- Holds a ball bearing insert above a flat machine frame, with the shaft axis 42.9 ±0.15 mm over the frame.
- Insert: outer ring with a spherical outside, 62.00 mm across and 18 mm wide, centred on the axis. It arrives assembled, must tilt 1.5 degrees each way, and must stay where it is set by friction.
- The ring has two 1.5 mm grease holes level with the shaft, 5.25 mm behind the ball plane. Grease comes from an M6 nipple. Until that is fitted, a plug closes the port: head 12.5 mm, neck 6.6 mm by 1.2 long.
- Two M12 bolts with 24 mm washers, 110 to 125 mm apart across the shaft.
- Loads: 10 kN down, 4 kN up or sideways, 400 N along the shaft.
- Dust and rain, -15 to +80 °C.
- Room: 175 mm across the shaft, 95 mm high.
- 50,000 a year.

The insert arrives whole and wider than its seat's mouths, so the housing needs a way in. Two loading slots, 21 mm high and 64.6 mm across, let the 18 mm ring enter edgewise and swing square. They end 0.5 mm behind the ball plane and leave 3.2 mm of land before the grease groove.

The seat is 61.99 mm, 0.01 under the ring, for friction. The groove is 3 mm wide, so the ring's holes, which shift 0.8 mm at 1.5 degrees, still meet it. The M6 port opens into it at 45 degrees, under a 13 mm spot face.

Grey iron cast in green sand suits the shape and a mostly downward load. One core forms bore, slots and panels; the outer faces have draft. Slots of 22 x 14 mm take bolts 107.5 to 127.5 mm apart, and hollowed flanks let the washers lie flat. A 69 mm relief leaves two soles to mill.

The model, in CadQuery:

```python
"""Housing."""

import cadquery as cq
from math import cos, radians, sin, sqrt, tan

AXIS_H = 42.9  # series 206 centre height
LENGTH, HEIGHT, FOOT_H = 158, 82, 17
BASE_W, FOOT_W, HEAD_W = 40, 38.5, 25
CROWN_R, CAMBER_R, FLANK_ANGLE = HEIGHT - AXIS_H, 60, 21
DRAFT, END_DRAFT = 2, 3
EDGE_R, ROOT_R, RIM_R = 1.5, 3, 1
TOE_R, TOE_SINK = 9, 1
HOLLOW_X, HOLLOW_W, HOLLOW_R = 40, 28, 7  # an M12 washer lies flat over the whole slot
PANEL_R, PANEL_LEAN, PANEL_Z, PANEL_Y, PANEL_CORNER = 33, 4, 10.5, 10.5, 3
BOLT_PITCH, SLOT_L, SLOT_W = 117.5, 22, 14  # for M12 bolts with washers, 107.5 to 127.5 apart
SLOT_DRAFT, SLOT_R = 1, 0.5
RELIEF_L, RELIEF_H, RELIEF_DRAFT, RELIEF_R = 69, 1.5, 20, 2
SOLE_CHAMFER = 0.5  # breaks the edges that milling leaves round the soles and their slots
MARK_X, MARK_Y, MARK_D = 73, 14.5, 3  # dowel marks
SPHERE_D, MOUTH_D = 62, 61
SEAT_GRIP = 0.01  # the seat is this much under the ring; rings are graded and matched to the oiled seats, to swivel at 5 to 20 N m
LOADING_W, LOADING_D, LOADING_END, LOADING_R = 21, 64.6, 0.5, 2
GROOVE_Y, GROOVE_W, GROOVE_D = 5.25, 3, 64  # grease groove, well behind the loading slots
PORT_D = 6
PORT_ANGLE = 45
PORT_Y = 3
SPOT_D, SPOT_DEPTH, SOCKET_D, SOCKET_L = 13, 0.6, 6.5, 1.5  # spot face, and a plain mouth for the plug's neck
OUTER_W = 18
PORT = cq.Plane(cq.Location((0, PORT_Y, AXIS_H), (0, PORT_ANGLE, 0)) * cq.Location((0, 0, CROWN_R - SPOT_DEPTH)))


def sphere_r(z, d=SPHERE_D):
    """Radius of a sphere at z from the ball plane."""
    return sqrt(d**2 / 4 - z**2)


def roots(body, z, wide):
    """The edges where the flanks stand on a level face at height z, between the sides at wide."""
    return body.edges().filter(
        lambda e: abs(e.Center().z - z) < 0.01 and abs(e.Center().x) < BOLT_PITCH / 2 and abs(e.Center().y) < wide - 1
    )


def half_turn(body):
    """The same body at the opposite end or side."""
    return body.rotate((0, 0, 0), (0, 0, 1), 180)


def housing_blank(stock=0):
    """The housing as cast, with stock under the base and in the seat."""
    wide = BASE_W / 2 + 4
    edge = CROWN_R - CAMBER_R + sqrt(CAMBER_R**2 - wide**2)
    # Cambered crown that runs on into straight flanks
    profile = (
        cq.Workplane(cq.Plane(cq.Location((0, 0, AXIS_H), (0, -FLANK_ANGLE, 0))))
        .moveTo(0, -wide)
        .lineTo(edge, -wide)
        .threePointArc((CROWN_R, 0), (edge, wide))
        .lineTo(0, wide)
        .close()
    )
    crown = profile.revolve(180 - 2 * FLANK_ANGLE, (0, 0), (0, -1))
    flank = profile.toPending().extrude(-(AXIS_H + FOOT_H))
    blank = (
        crown.union(flank)
        .union(half_turn(flank))
        .union(cq.Workplane().box(CROWN_R, 2 * wide, AXIS_H, centered=(True, True, False)))
        .intersect(cq.Workplane(origin=(0, 0, FOOT_H / 2)).box(LENGTH, LENGTH, HEIGHT, centered=(True, True, False)))
    )
    # The flanks flare into toes, just under the top of the feet
    blank = blank.union(
        cq.Workplane().box(BOLT_PITCH + 2 * TOE_R, 2 * wide, FOOT_H - TOE_SINK, centered=(True, True, False))
    )
    blank = roots(blank, FOOT_H - TOE_SINK, wide).fillet(TOE_R)
    # A hollow in each flank leaves two ribs
    hollows = (
        cq.Sketch()
        .rarray(2 * HOLLOW_X + BASE_W, 1, 2, 1)
        .rect(BASE_W, HOLLOW_W)
        .reset()
        .vertices()
        .fillet(HOLLOW_R)
    )
    blank = blank.cut(cq.Workplane().placeSketch(hollows).extrude(HEIGHT, taper=-DRAFT))
    blank = (
        blank.edges()
        .filter(
            lambda e: e.BoundingBox().zmin > FOOT_H - 2 * TOE_SINK
            and abs(e.Center().x) > HOLLOW_X - 3
            and abs(e.Center().y) < HOLLOW_W / 2 + 2
        )
        .fillet(EDGE_R)
    )
    # Feet
    low = LENGTH / 2 + stock * tan(radians(END_DRAFT))
    high = LENGTH / 2 - FOOT_H * tan(radians(END_DRAFT))
    blank = blank.union(
        cq.Workplane("XZ")
        .polyline([(-low, -stock), (low, -stock), (high, FOOT_H), (-high, FOOT_H)])
        .close()
        .extrude(wide, both=True)
    )
    blank = roots(blank, FOOT_H, wide).fillet(ROOT_R)
    # Front and rear narrow from the base to the crown
    base = BASE_W / 2 + stock * tan(radians(DRAFT))
    blank = blank.intersect(
        cq.Workplane("YZ")
        .moveTo(base, -stock)
        .threePointArc((FOOT_W / 2, FOOT_H), (HEAD_W / 2, HEIGHT))
        .lineTo(HEAD_W / 2, HEIGHT + 1)
        .lineTo(-HEAD_W / 2, HEIGHT + 1)
        .lineTo(-HEAD_W / 2, HEIGHT)
        .threePointArc((-FOOT_W / 2, FOOT_H), (-base, -stock))
        .close()
        .extrude(LENGTH, both=True)
    )
    ends = blank.edges("|Y").filter(lambda e: abs(e.Center().x) > MARK_X)
    outline = blank.faces().sort(lambda f: f.Area())[-2:].edges().add(ends)
    blank = outline.filter(lambda e: e.Center().z > 1).fillet(EDGE_R)
    # A sunk panel round the seat; the rear one repeats the front
    sunk = (
        panel()
        .extrude(BASE_W)
        .edges("|Y")
        .edges("<Z")
        .fillet(PANEL_CORNER)
        .faces(">Y")
        .edges()
        .fillet(EDGE_R)
    )
    blank = blank.cut(sunk).cut(half_turn(sunk))
    sides = blank.faces("%CYLINDER").sort(lambda f: f.Area())[-2:].vals()
    rims = [e for side in sides for wire in side.innerWires() for e in wire.Edges()]
    blank = blank.newObject(rims).fillet(RIM_R)
    # Cored bore, and the loading slots that open to the front
    blank = blank.cut(
        cq.Workplane("XZ", origin=(0, 0, AXIS_H))
        .circle(sphere_r(OUTER_W / 2) - max(stock, 1))
        .extrude(BASE_W / 2, both=True)
    )
    x, z = sphere_r(LOADING_W / 2, LOADING_D), LOADING_W / 2
    slots = (
        cq.Workplane("XZ", origin=(0, LOADING_END, AXIS_H))
        .moveTo(-x, -z)
        .lineTo(x, -z)
        .threePointArc((LOADING_D / 2, 0), (x, z))
        .lineTo(-x, z)
        .threePointArc((-LOADING_D / 2, 0), (-x, -z))
        .close()
        .extrude(BASE_W)
        .edges("|Y")
        .fillet(LOADING_R)
        .faces(">Y")
        .edges()
        .fillet(EDGE_R)
    )
    blank = blank.cut(slots)
    # Relief under the middle
    low = RELIEF_L / 2 + stock * tan(radians(RELIEF_DRAFT))
    high = RELIEF_L / 2 - RELIEF_H * tan(radians(RELIEF_DRAFT))
    relief = (
        cq.Workplane("XZ")
        .polyline([(-low, -stock), (low, -stock), (high, RELIEF_H), (-high, RELIEF_H)])
        .close()
        .extrude(BASE_W, both=True)
        .faces(">Z")
        .edges("|Y")
        .fillet(RELIEF_R)
    )
    blank = blank.cut(relief)
    # Bolt slots and dowel marks
    blank = blank.cut(
        cq.Workplane(origin=(0, 0, -stock))
        .rarray(BOLT_PITCH, 1, 2, 1)
        .slot2D(SLOT_L, SLOT_W)
        .extrude(FOOT_H + ROOT_R, taper=-SLOT_DRAFT)
    )
    blank = (
        blank.edges()
        .filter(
            lambda e: abs(e.Center().z - FOOT_H) < 0.01
            and abs(abs(e.Center().x) - BOLT_PITCH / 2) < SLOT_L / 2 + 1
            and abs(e.Center().y) < SLOT_W / 2 + 1
        )
        .fillet(SLOT_R)
    )
    for x, y in ((MARK_X, -MARK_Y), (-MARK_X, MARK_Y)):
        blank = blank.cut(cq.Solid.makeCone(0, MARK_D / 2, MARK_D / 3, cq.Vector(x, y, FOOT_H - MARK_D / 3)))
    return blank


def panel():
    """Outline of the sunk panel: an arch on a trapezoid."""
    lean = radians(PANEL_LEAN)
    foot = PANEL_R / cos(lean) + (AXIS_H - PANEL_Z) * tan(lean)
    x, z = PANEL_R * cos(lean), AXIS_H + PANEL_R * sin(lean)
    return (
        cq.Workplane("XZ", origin=(0, -PANEL_Y, 0))
        .moveTo(-foot, PANEL_Z)
        .lineTo(foot, PANEL_Z)
        .lineTo(x, z)
        .threePointArc((0, AXIS_H + PANEL_R), (-x, z))
        .close()
    )


half, d = OUTER_W / 2, SPHERE_D - SEAT_GRIP
housing = housing_blank()
# Broken edges under the feet; those along the relief are blunt as cast
housing = (
    housing.edges("<Z")
    .filter(lambda e: abs(e.Center().x) > RELIEF_L / 2 + RELIEF_R)
    .chamfer(SOLE_CHAMFER)
)
# Spherical seat with its mouths and grease groove
seat = (
    cq.Workplane(origin=(0, 0, AXIS_H))
    .moveTo(sphere_r(half, d), -half)
    .threePointArc((d / 2, 0), (sphere_r(half, d), half))
    .lineTo(MOUTH_D / 2, PANEL_Y)
    .lineTo(0, PANEL_Y)
    .lineTo(0, -PANEL_Y)
    .lineTo(MOUTH_D / 2, -PANEL_Y)
    .close()
    .revolve(360, (0, 0), (0, 1))
)
groove = cq.Workplane("XZ", origin=(0, GROOVE_Y, AXIS_H)).circle(GROOVE_D / 2).extrude(GROOVE_W / 2, both=True)
housing = housing.cut(seat).cut(groove)
# Grease port
housing = (
    housing.cut(cq.Workplane(PORT).circle(SPOT_D / 2).extrude(SPOT_D))
    .cut(cq.Workplane(PORT).circle(SOCKET_D / 2).extrude(-SOCKET_L))
    .cut(cq.Workplane(PORT).circle(PORT_D / 2).extrude(-CROWN_R / 3))
)

result = housing
```
